Slit steel coils hang on the heavy arms of a turnstile, with their bores resting on two lines, one along each arm wall. This part is one of those lines. It keeps the coils' sharp edges off the welded arm.

- It sits on a wall's flat top edge, 32 wide. The two edges have their centrelines 208 apart and end at radius 2,200 from the slewing axis.
- A 610 bore must come to rest with its centre 240 below those edges.
- Coils may stand anywhere from radius 930 to the arm's tip, and are threaded on from the tip.
- A set weighs up to 6,804 kg and rests on two of these parts.
- A crane hook's leg, 140 wide, passes between the pair.
- Slit edges scrape along it daily, so it must be replaceable on site.
- 40 a year.

A round bar gives the bore a clean line of contact and no corner to chip. I use 50 mm bright bar of 42CrMo4, bought quenched and tempered to about 30 HRC, so it needs no heat treatment after machining.

A flat milled 5 deep gives a 30 mm seat on the 32 mm edge and puts the bar's centre 20 above it. The bore's centre then lies √(280² − 104²) = 260 below the bar's centre, which is the 240 asked for. The pair leaves 158 mm for the hook.

Each bar carries 33.4 kN downward and is pushed inward with 33.4 × 104/260 = 13.4 kN. Six M10 screws hold it, with their heads sunk in 18 mm holes. The coil touches 9.3 mm off the bar's centreline, just outside those holes.

The bar is 1,465 long and reaches 10 past the wall's tip, so an arriving coil meets hard steel first. Its ends are chamfered by 2.

The model, in FreeCAD:

```python
"""Contact bar. x runs outward from its inner end, which lies 745 from the slewing axis; z = 0 is the wall's top edge."""

import FreeCAD as App
import Part
from FreeCAD import Vector

BAR_D = 50
BAR_L = 1465
BAR_RISE = 20
BAR_CHAMFER = 2
BAR_PITCH, BAR_SCREWS, BAR_GRIP, BAR_SINK_D = 275, 6, 30, 18
BAR_HOLES = [BAR_L / 2 + (k - (BAR_SCREWS - 1) / 2) * BAR_PITCH for k in range(BAR_SCREWS)]
THREAD = {4: (0.7, 4.5), 5: (0.8, 5.5), 6: (1, 6.6), 8: (1.25, 9), 10: (1.5, 11), 12: (1.75, 13.5), 16: (2, 17.5), 20: (2.5, 22), 24: (3, 26), 30: (3.5, 33)}

bar = Part.makeCylinder(BAR_D / 2, BAR_L)
bar = bar.makeChamfer(BAR_CHAMFER, [e for e in bar.Edges if isinstance(e.Curve, Part.Circle)])
bar.Placement = App.Placement(Vector(0, 0, BAR_RISE), App.Rotation(Vector(0, 1, 0), 90))

# flat underside at z = 0
bar = bar.cut(Part.makeBox(BAR_L + 2, BAR_D + 2, BAR_D, Vector(-1, -BAR_D / 2 - 1, -BAR_D)))

# screw holes, sunk from the top down to the grip
for x in BAR_HOLES:
    bar = bar.cut(Part.makeCylinder(THREAD[10][1] / 2, BAR_GRIP + 2, Vector(x, 0, -1)))
    bar = bar.cut(Part.makeCylinder(BAR_SINK_D / 2, BAR_D, Vector(x, 0, BAR_GRIP)))

result = bar
Part.show(result)
```
